Two battery packs lie side by side in an aircraft's nose. Behind them stands a plywood frame with screw heads on its face. Something must stop the packs there without letting them touch the screws.

Heights are from the tray under the packs, sideways distances from the aircraft's middle.

- Packs: 51 mm wide, 74 mm high, 1.2 kg each, centred 28 mm left and right.
- Gap between packs and frame: 5 mm.
- Frame: its top edge is 70 mm up.
- Four button heads, 5.7 mm across and 1.7 mm high: 32 mm left and 10 mm right, each at heights of 10 and 63 mm.
- Load: both packs pressing rearward at 3.8 g, 90 N together.
- Vibration from a two-stroke engine; −10 to 40 °C.
- One per aircraft, 40 a year.

A hard stop would chafe the packs' wrapping as the engine shakes, so this is a flat pad of firm foam. It is laser-cut from 5 mm sheet, which fills the gap and needs no tool.

The pad is 104 mm wide, close to the 107 mm that both packs cover, and 68 mm high. Glued to the frame 1 mm above the tray, it ends 1 mm below the frame's top edge. Its corners have a 4 mm radius.

Four 8 mm holes clear the screw heads by more than 1 mm all round. The heads are 1.7 mm high, so over 3 mm of depth remains before a pack could reach one. The upper holes leave 2 mm of foam to the top edge, enough because that edge carries no pull.

Some 6,500 mm² bears on the packs. At 90 N that is 0.014 MPa, so the foam hardly gives.

The model, in OpenSCAD:

```openscad
// Battery pad. Stops the packs at the rear, clear of the steering servo's screws.
//
// x runs to the aircraft's left from its middle, y up with the tray's top at y = 390, and z forward
// from the middle of the pad's thickness.

$fn = 96;

PANEL = 4;
BATTERY_TRAY_Z = 386;
BIG_SERVO = [66, 38, 16, 26];  // length, ahead, behind, thickness
SERVO_NOSE = 4;
SEAT_Z = [346, 480];
SEAT_T = 16;
STEER_ARM_Z = SEAT_Z[1] - 1 - SEAT_T;
BATTERY_PAD = [104, 68, 5];

width = BATTERY_PAD[0];
height = BATTERY_PAD[1];
thickness = BATTERY_PAD[2];
low = BATTERY_TRAY_Z + PANEL + 1;

function servo_holes(size) = [
    for (x = [SERVO_NOSE + 7, SERVO_NOSE + size[0] - 6], y = [6 - size[1], size[2] - 6]) [x, y]
];

// The servo's length runs down the pad, and its ahead side faces +x.
function steering_screws() = [for (p = servo_holes(BIG_SERVO)) [-p[1], STEER_ARM_Z + 1 - p[0]]];

module window(low, high, width, radius, x = 0) {
    translate([x, (low + high) / 2])
        offset(r = radius)
            square([width - 2 * radius, high - low - 2 * radius], center = true);
}

module holes(d, centres) {
    for (c = centres)
        translate(c)
            circle(d = d);
}

linear_extrude(height = thickness, center = true)
    difference() {
        window(low, low + height, width, 4);
        holes(8, steering_screws());
    }
```
